In a pallet truck's lift, a steel crosshead pushes a draw bar on each side, and this pin passes the force while letting the two swivel slightly. Distances run outward from the crosshead's side face, which has 26.6 mm of solid steel behind it. The draw bar lies from 0.2 to 12.9 mm and has a 16 mm H7 bore with 0.5 mm lead-ins. A guide shoe's pilot fills that bore from 8.8 mm outward, and an M8 screw on the axis must hold the shoe to this pin. The drive's peak puts 17.8 kN across the pin, repeated over 100,000 lifts. The need is 800 a year.

The pin is fixed in the crosshead and turns in the draw bar. Its root is 20 mm, ground 0.03 oversize and pressed 18 mm deep; the journal is 15.96 and ends 8.8 mm out, against the shoe's pilot.

An M8 thread 16 deep runs up the middle, so the journal is hollow where it bends most. There, 17.8 kN × 5 mm = 89 N m over 374 mm³ gives 238 MPa at the peak. That calls for pre-hardened 42CrMo4.

The load repeats, so the step needs a proper radius. A 1 mm fillet at the crosshead's face would foul the draw bar. The shoulder therefore lies 0.5 mm below that face, and the fillet runs out inside the bar's lead-in.

It is turned and tapped. Shoulder, fillet and journal are ground as one profile, so no step is left at the root.

CAD program (CadQuery, mm):

```python
"""Trunnion. z runs outward along its axis from its inner end, so the crosshead's side face lies at z = 18."""

import cadquery as cq

BAR = 12.7
LEAD_IN = 0.5
RUNNING = 0.04  # play of a pin or pilot, taken off the shaft
PITCH = {3: 0.5, 4: 0.7, 5: 0.8, 6: 1, 8: 1.25, 18: 1}  # coarse, but for M18 x 1
SIDE_PLAY = 0.4
PIN_D = 16
CORE_W = 36
BUSH_FLANGE = 1
INNER_LINK_X = CORE_W / 2 + BUSH_FLANGE + SIDE_PLAY
OUTER_LINK_X = INNER_LINK_X + BAR + BUSH_FLANGE + SIDE_PLAY
DRAW_BAR_X = OUTER_LINK_X + BAR + 0.6
SHOE_X = DRAW_BAR_X + BAR + SIDE_PLAY
SHOE_PILOT = 4.5
SLIDE_PIN_L = 2 * (SHOE_X - SHOE_PILOT)
PIN_THREAD_L = 16  # M8, for the shoe's screw
CROSSHEAD_X = DRAW_BAR_X - 0.2
TRUNNION_D, TRUNNION_PRESS, TRUNNION_SEAT, TRUNNION_FILLET = 20, 0.03, 18, 1
TRUNNION_SHOULDER = TRUNNION_SEAT - LEAD_IN  # lies under the crosshead's face, so its fillet clears the draw bar
TRUNNION_L = TRUNNION_SEAT + SLIDE_PIN_L / 2 - CROSSHEAD_X


def tapped(body, d, depth):
    """A blind thread in the top face, with its core hole two pitches deeper."""
    return body.faces(">Z").workplane().cboreHole(d - PITCH[d], d, depth, depth + 2 * PITCH[d])


root, r = (TRUNNION_D + TRUNNION_PRESS) / 2, (PIN_D - RUNNING) / 2
trunnion = (  # is pressed into the crosshead, and turns in the draw bar
    cq.Workplane("XZ")
    .lineTo(root - LEAD_IN, 0)
    .lineTo(root, LEAD_IN)
    .lineTo(root, TRUNNION_SHOULDER)
    .lineTo(r + TRUNNION_FILLET, TRUNNION_SHOULDER)
    .tangentArcPoint((r, TRUNNION_SHOULDER + TRUNNION_FILLET), relative=False)
    .lineTo(r, TRUNNION_L - LEAD_IN)
    .lineTo(r - LEAD_IN, TRUNNION_L)
    .lineTo(0, TRUNNION_L)
    .close()
    .revolve(360, (0, 0), (0, 1))
)
trunnion = tapped(trunnion, 8, PIN_THREAD_L)

result = trunnion
```
